The oil case of a gate operator is filled through a hole in its deck. The part that closes this hole should also show the oil level.

- The metal deck has a 22 mm hole, 9.5 mm long. A plastic floor 3 mm thick lies on it, with a 24 mm hole.
- Measured down from the floor's top, the highest oil level is at 23 mm and the lowest at 32 mm.
- Free space on the floor: 38 mm across. A capacitor hangs 65 mm above the floor, and the part must come out beneath it.
- Hot gear oil; no pressure beyond splashing.
- Opened by hand or with a screwdriver, only for service.
- 4,000 a year.

One soft moulding can plug, seal and measure, so there is no thread and no separate ring. TPU stands oil and is springy enough to be pushed in and prised out.

The plug is 22.6 mm across at its lower end, 0.6 mm over the hole, and has a chamfer to start it. It is hollow from above with a wall of about 2 mm, so it yields on the way in. It reaches 12 mm down, almost through the deck's hole. A 36 mm flange rests on the floor, and its raised rim gives fingers or a blade a hold.

The dipstick hangs from the plug's closed bottom. It steps from 3.5 to 2.3 mm diameter at the highest level, and its tip marks the lowest. From rim to tip the cap is 38 mm long, so it lifts clear under the capacitor.

The model, in CadQuery:

```python
"""Filler cap. With a dipstick, whose tip marks the lowest oil level and whose step the highest."""

import cadquery as cq

DECK_Z = 215
OIL_LOW, OIL_FULL = 186, 195  # just over the clutch; 2 litres, over the windings and into the top bearing
FILLER_D = 22
FLOOR_Z = DECK_Z + 3


def turned(profile):
    """Revolves a profile of (diameter, z) about z."""
    points = [(d / 2, z) for d, z in profile]
    return cq.Workplane("XZ").polyline(points).close().revolve(360, (0, 0, 0), (0, 1, 0))


plug, low, full = FILLER_D + 0.6, OIL_LOW - FLOOR_Z, OIL_FULL - FLOOR_Z
cap = turned([(0, -10), (plug - 4.6, -10), (plug - 4, 2.5), (29.6, 2.5), (30, 6), (35.6, 6), (36, 0), (plug + 0.21, 0), (plug, -10), (plug - 2, -12),
              (3.8, -12), (3.5, full), (2.3, full), (2, low), (0, low)])

result = cap
```
